This plate is the floor of an indoor shelf robot's chassis, 600 a year, lying 80 mm above the ground inside a skirt 454 x 732 with 97 corners. From its middle, y rearward, it mates with two front castors, M12 at (±143, -286), up to 440 N each and three times that in a jolt; posts, M8 at (±161.2, -250) and (±161.2, 210); pivot blocks at (±161.2, 135), each with M6 at ±9 and 5 mm dowels at ±18 across; M4 skirt screws at (±80, ±354.3), (±215.3, ±65) and (±215.3, ±135); and a battery, 158 x 230 at (0, 129), that wants air, besides boards and brackets on 37 M3 to M5 screws. Through it swing, 5 degrees each way, a tyre 165 x 50 at (±175, 0) with its brake (94 across, reaching in to x 133), clamp (48 long, to x 101) and lead (7 thick, to x 72), and a castor plate (x 19 to 161, y 253 to 304, but from 228 at x 101 to 136) whose castor needs 116 across at (±143, 286).

So many small screws call for threads in the plate itself, so I use 5 mm mild steel: M5 gets one diameter of thread, and they need no nuts. A jolt of 1320 N at a front castor, 40 mm from its post, bends about 60 mm of width with 53 N m, or 213 MPa, just below the yield of 235.

The plate is flat, laser cut, tapped and powder coated. It is 446 x 724, 4 mm inside the skirt's outline. The tyre opening is 58 x 176; it leaves 4 mm at each side and a 19 mm strip along the plate's edge. At the rear, the opening follows the castor plate with 4.5 mm to spare and joins the 116 mm circle. A 29 mm tongue stays between left and right. The dowel holes are reamed, only 0.02 over size, since the dowels set the wheel's toe. Six slots of 150 x 8 let air in under the battery.

The model, in CadQuery:

```python
"""Base plate."""

import math
import cadquery as cq

SIDES = (1, -1)
CLEAR = {3: 3.4, 4: 4.5, 5: 5.5, 6: 6.6, 8: 9, 12: 12.5}


def pair(x, y):
    return [(x, y), (-x, y)]


def four(x, y, about=(0, 0)):
    return [(about[0] + sx * x, about[1] + sy * y) for sy in (-1, 1) for sx in SIDES]


def tan(degrees):
    return math.tan(math.radians(degrees))


SKIRT_W, SKIRT_L, SKIRT_R = 454, 732, 97
SKIRT_Z = 80
SKIRT_DRAFT = 2
COVER_T = 2.5
BLOCK_HOLE = 9
BLOCK_END_X, BLOCK_CORNER_Y, BLOCK_SIDE_Y = 80, 135, 65
GLUE = 0.05
BASE_T, BASE_INSET = 5, 4
POST_YS = (-250, 210)
TYRE_D, TYRE_W, WHEEL_X = 165, 50, 175  # 6.5 inch hub servo
SHAFT_SHOULDER = 39
SHAFT_END = 76
BRAKE_D = 94
CARRIER_W = 35
CARRIER_X = WHEEL_X - SHAFT_SHOULDER - CARRIER_W / 2
CAP_L = 48
TAIL_Y = 248
TAIL_L = 40
PIVOT_Y = 135
PIVOT_PLAY = 0.2
BUSH_T = 1
PIVOT_W = 48
PIVOT_SCREW_AT = pair(9, 0)
DOWEL_AT = pair(18, 0)
DOWEL_D = 5
DOWEL_FIT = 0.02
RAIL_X = CARRIER_X + CARRIER_W / 2 + PIVOT_PLAY + BUSH_T + PIVOT_W / 2
POST_AT = [at for y in POST_YS for at in pair(RAIL_X, y)]
BOX_X = 96
BOX_FRONT = -92
BOX_AT = [(-11, -78), (-11, -26), (105, BOX_FRONT - 11)]
LEAD_WAY = 20
CASTOR_X, CASTOR_Y = 143, 286
CASTOR_AT = four(CASTOR_X, CASTOR_Y)
CASTOR_SEAT = 18
CASTOR_ROOM = 116
SILL_Y = -325
SILL_SLEEVE = 26
REAR_SILL_XY = (60, 275)  # a threshold wheel on each rocker meets a sill before the rear castor
CHEEK_FOOT = 28
CHEEK_L = 44
CHEEK_HOLE = (18, 12)
BATTERY = (158, 230, 112)
BATTERY_Y = 129
CRADLE_AT = four(91, 38)
STRAP_Y = 143
RETAINER_AT = [(0, 15), (0, 28)]
RETAINER_Y = BATTERY_Y + BATTERY[1] / 2
DRIVER_Y = -57
DRIVER_AT = four(69, 40)
COMPUTER_XY = (-100, -170)
COMPUTER_AT = four(72, 40)
POWER_XY = (95, -174)
POWER_AT = four(65, 57) + [(-1, -15)]
CONTROL_XY = (0, -275)
CONTROL_AT = four(45, 30)
DECK_PLATE_T = 6
FOOT_T = 4
DRAWER_FLANGE = (56, 14, 2.5)
DRAWER_GAP = DECK_PLATE_T + FOOT_T
LOOM_X = 110
LOOM_Z = 130
SADDLE = (60, 15, 16)
LOOM_Y = SKIRT_L / 2 - (LOOM_Z - SKIRT_Z) * tan(SKIRT_DRAFT) - COVER_T - GLUE - SADDLE[2] - DRAWER_FLANGE[2] - DRAWER_GAP
STAND_AT = pair(8, 19)


def moved(points, x, y):
    return [(x + a, y + b) for a, b in points]


def turned(x, y, degrees):
    place = cq.Location((0, 0, 0), (0, 0, 1), degrees) * cq.Location((x, y, 0))
    return place.toTuple()[0][:2]


BLOCK_INSIDE = COVER_T + BASE_T * tan(SKIRT_DRAFT) + GLUE
BLOCK_SCREW_AT = [turned(along, BLOCK_INSIDE + BLOCK_HOLE - (SKIRT_W if turn % 180 else SKIRT_L) / 2, turn) for turn, along in (
    (0, BLOCK_END_X), (0, -BLOCK_END_X), (90, -BLOCK_CORNER_Y), (270, BLOCK_CORNER_Y),
    (180, BLOCK_END_X), (180, -BLOCK_END_X), (90, BLOCK_CORNER_Y), (270, -BLOCK_CORNER_Y),
    (90, BLOCK_SIDE_Y), (90, -BLOCK_SIDE_Y), (270, BLOCK_SIDE_Y), (270, -BLOCK_SIDE_Y))]
CHEEK_AT = four(SILL_SLEEVE / 2 + CHEEK_HOLE[0], CHEEK_HOLE[1])
BOX_SCREW_AT, STRAP_SCREW_AT = moved(DRIVER_AT, 0, DRIVER_Y) + moved(COMPUTER_AT, *COMPUTER_XY), moved(CRADLE_AT, 0, STRAP_Y)
RETAINER_SCREW_AT = moved(RETAINER_AT, 0, RETAINER_Y)
WHEEL_BOX_SCREW_AT = [(s * (BOX_X + x), y) for s in SIDES for x, y in BOX_AT]
PIVOT_SCREWS, PIVOT_DOWELS = [[at for x, y in pair(RAIL_X, PIVOT_Y) for at in moved(points, x, y)] for points in (PIVOT_SCREW_AT, DOWEL_AT)]
STAND_SCREW_AT = [turned(x, y, turn) for turn in (180, 0) for x, y in moved(STAND_AT, LOOM_X, LOOM_Y)]
BASE_TAPS = {3: moved(POWER_AT, *POWER_XY) + moved(CONTROL_AT, *CONTROL_XY), 4: BOX_SCREW_AT + RETAINER_SCREW_AT + WHEEL_BOX_SCREW_AT + STAND_SCREW_AT,
             5: STRAP_SCREW_AT + moved(CHEEK_AT, 0, SILL_Y)}


def rounded(width, length, radius, x=0, y=0):
    """A slab of the base plate's thickness with rounded corners."""
    return cq.Workplane("XY", origin=(x, y, 0)).rect(width, length).extrude(BASE_T).edges("|Z").fillet(radius)


def plan(inset):
    """The skirt's outline, set in by inset."""
    return rounded(SKIRT_W - 2 * inset, SKIRT_L - 2 * inset, SKIRT_R - inset)


def castor_plate_outline():
    """The left castor plate, from the base plate's middle."""
    inner, front = REAR_SILL_XY[0] - SILL_SLEEVE / 2 - CHEEK_FOOT, REAR_SILL_XY[1] - CHEEK_L / 2
    left, right, nose = CARRIER_X - CARRIER_W / 2, CARRIER_X + CARRIER_W / 2, TAIL_Y - TAIL_L / 2
    outer, rear = CASTOR_X + CASTOR_SEAT, CASTOR_Y + CASTOR_SEAT
    points = [(inner, front), (left, front), (left, nose), (right, nose), (outer, CASTOR_Y - CASTOR_SEAT), (outer, rear), (inner, rear)]
    outline = cq.Wire.makePolygon([cq.Vector(x, y, 0) for x, y in points], close=True)
    return outline.fillet2D(6, outline.Vertices())


def rocker_openings():
    """What the left rocker needs of the base plate: tyre, brake, clamp and motor lead; tail, castor plate and the castor's swing."""
    openings = (
        cq.Workplane("XY").add(castor_plate_outline()).toPending().offset2D(4.5).extrude(BASE_T)
        .union(rounded(CARRIER_W + 9, TAIL_L + 14, 4, CARRIER_X, TAIL_Y))
        .union(cq.Workplane("XY", origin=(CASTOR_X, CASTOR_Y, 0)).circle(CASTOR_ROOM / 2).extrude(BASE_T))
    )
    for x, size in ((WHEEL_X, (TYRE_W + 8, TYRE_D + 11)), (WHEEL_X - SHAFT_SHOULDER + 10, (30, BRAKE_D + 12)),
                    (CARRIER_X, (CARRIER_W + 7, CAP_L + 13)), (WHEEL_X - SHAFT_END - 7, (44, LEAD_WAY - 2))):
        openings = openings.union(rounded(*size, 5, x))
    return openings


openings = rocker_openings()
plate = plan(BASE_INSET).cut(openings).cut(openings.mirror("YZ"))

for d, points in (
    (CLEAR[12], CASTOR_AT[:2]),
    (CLEAR[8], POST_AT),
    (CLEAR[6], PIVOT_SCREWS),
    (DOWEL_D + DOWEL_FIT, PIVOT_DOWELS),
    (CLEAR[4], BLOCK_SCREW_AT),
    *BASE_TAPS.items(),
):
    plate = plate.cut(cq.Workplane("XY").pushPoints(points).circle(d / 2).extrude(BASE_T))

# air inlet under the battery
inlet = cq.Workplane("XY", origin=(0, BATTERY_Y, 0)).rarray(24, 1, 6, 1).slot2D(150, 8, 90).extrude(BASE_T)

result = plate.cut(inlet)
```
